Two radio antennas stand on top of a robot's mast. Each needs a small stand between it and the aluminium crossbar.

- Crossbar: 30 mm wide, flat on top, with a slot that takes an M6 nut under the stand's middle.
- Antenna: base up to 44 mm across. An M12 stud reaches 12 mm down from it, and the cable leaves the stud's lower end.
- The stud's nut is 6 mm thick and 18 mm across flats. A spanner must reach it.
- The M6 screw's head and washer are up to 12 mm across and 5 mm high.
- The heavier antenna weighs 110 g and is 78 mm tall.
- Full sun, rain and constant shaking.
- 6 stands a year.

The stud, nut and cable need space above the crossbar, so the stand is a small open frame, 42 mm in each direction. Six a year don't justify a mould. I print it in PA12 powder, which is tough and needs no supports inside the opening. Bare PA12 turns brittle over years in the sun, so I have each stand sprayed inside and out with plastics primer and a white, UV-resistant two-part polyurethane paint, 0.1 mm thick at most in all. That takes up to 0.2 mm off each hole: the roof's keeps 12.3 mm for the 12 mm stud and washer, and the floor's 6.4 mm for the M6 screw.

The floor is 6 mm thick and takes the M6 screw. The roof is 4 mm, and up to 4.2 mm with paint on both faces, which leaves at least 7.8 mm of stud below it for the 6 mm nut. Two 4 mm side walls join them.

Front and back are open, 34 mm wide and 32 mm high. The nut is about 21 mm across its corners, so it turns freely, and the cable comes in from either end. So does an 18 mm ring spanner, whose head is about 27 mm wide. An open spanner's head is about 38 mm wide and doesn't fit, so the ring goes over the cable's free end along with the nut, before the cable is connected.

The roof's hole is 12.5 mm. It clears the M12 stud, and also lets the M6 screw, its washer and a straight key pass down before the antenna goes on.

CAD program (CadQuery, mm):

```python
"""Antenna stand, printed in PA12 and painted against the sun; sizes are without the paint."""

import cadquery as cq

EAR_T = 6
STAND = 42
STAND_H = 42

window = (
    cq.Workplane("XY")
    .box(2 * STAND, STAND - 8, STAND_H - EAR_T - 4)
    .edges("|X")
    .fillet(2)
    .translate((0, 0, (STAND_H + EAR_T - 4) / 2))
)

stand = (
    cq.Workplane("XY")
    .box(STAND, STAND, STAND_H, centered=(True, True, False))
    .edges("|Z")
    .fillet(2)
    .cut(window)
    .faces("<Z")
    .workplane(origin=(0, 0, 0))
    .hole(6.6, EAR_T)
    .faces(">Z")
    .workplane(origin=(0, 0, STAND_H))
    .hole(12.5, 4)
)

result = stand
```
